A bell crank turns a bar's horizontal pull into the lift of one breaker pole. Two equal plates, welded to a common hub, make each crank; 12,000 plates a year.

- Datum: the pivot axis. The hub's seat is 21.8 mm across.
- Lift pin: 30 mm from the datum. Bar pin: 75 mm from it, at a right angle to the first. Both pins are 11.95 mm.
- The pin holes of a pair must line up after welding.
- Load on a pair: 1,900 N at the lift pin, balanced by 760 N at the bar pin; 10,000 swings of 23°.
- Microswitch plungers are pressed by the long arm's straight sides, 43 mm from the datum on the outer side and 49 mm on the side toward the lift pin. They are set for sides that are tangent to a round of 16 mm radius about the datum and to one of 11.5 mm about the bar pin.
- Beside the hub's shoulder there is 7.5 mm of axial room, weld included, with the crank's end float taken up.
- Air inside a closed, vented outdoor box, with some condensation.

Everything this plate does lies in one plane, so it is laser-cut from 5 mm S355, which welds readily. That leaves 2.5 mm of the axial room for the seam.

The outline is a 16 mm round about the pivot, with two arms that taper to 11.5 mm rounds at the pins. Its edge doubles as the switches' cam, so no separate cam is needed.

The highest bending moment is at the pivot: 950 N x 30 mm = 28.5 N m a plate. With the 22 mm hole taken out of the 32 mm width, and no help counted from the hub, that gives about 50 MPa. The margin is for the shock of closing.

Welding pulls the plates slightly, so the 12 mm pin holes are reamed in pairs afterwards. The program shows them finished; the laser cuts them at 11.5 mm. Zinc plating comes last.

CAD program (CadQuery, mm):

```python
"""Crank plate."""

import math
import cadquery as cq


def polar(radius, angle, about=(0, 0)):
    return (about[0] + radius * math.cos(math.radians(angle)), about[1] + radius * math.sin(math.radians(angle)))


GAP, WIPE = 9, 3
CRANK_SHORT = 30
CRANK_LONG = 75
CRANK_BOSS = 16
SWING = 2 * math.degrees(math.asin((GAP + WIPE) / 2 / CRANK_SHORT))
ROD_WAY, BAR_WAY = -180 + SWING / 2, -90 + SWING / 2
ROD_EYE, BAR_EYE = polar(CRANK_SHORT, ROD_WAY), polar(CRANK_LONG, BAR_WAY)
PIN_D = 12
EYE_R = 11.5
ARM_T = 5
HUB_D = 22


def make_crank_plate():
    # each arm's sides are tangent to the round about the pivot and to its eye
    rod_lean = math.degrees(math.acos((CRANK_BOSS - EYE_R) / CRANK_SHORT))
    bar_lean = math.degrees(math.acos((CRANK_BOSS - EYE_R) / CRANK_LONG))
    rod_out, rod_in = ROD_WAY - rod_lean, ROD_WAY + rod_lean
    bar_in, bar_out = BAR_WAY - bar_lean, BAR_WAY + bar_lean

    # the inner sides of the two arms meet in a corner just off that round
    corner = polar(CRANK_BOSS / math.cos(math.radians((rod_in - bar_in) / 2)), (rod_in + bar_in) / 2)

    return (
        cq.Workplane("XY")
        .moveTo(*polar(CRANK_BOSS, bar_out))
        .threePointArc(polar(CRANK_BOSS, (rod_out + bar_out) / 2 + 180), polar(CRANK_BOSS, rod_out))
        .lineTo(*polar(EYE_R, rod_out, ROD_EYE))
        .threePointArc(polar(EYE_R, ROD_WAY, ROD_EYE), polar(EYE_R, rod_in, ROD_EYE))
        .lineTo(*corner)
        .lineTo(*polar(EYE_R, bar_in, BAR_EYE))
        .threePointArc(polar(EYE_R, BAR_WAY, BAR_EYE), polar(EYE_R, bar_out, BAR_EYE))
        .close()
        .extrude(ARM_T)
        .pushPoints([(0, 0)])
        .circle(HUB_D / 2)
        .cutBlind(ARM_T)
        .pushPoints([ROD_EYE, BAR_EYE])
        .circle(PIN_D / 2)
        .cutBlind(ARM_T)
    )


result = make_crank_plate()
```
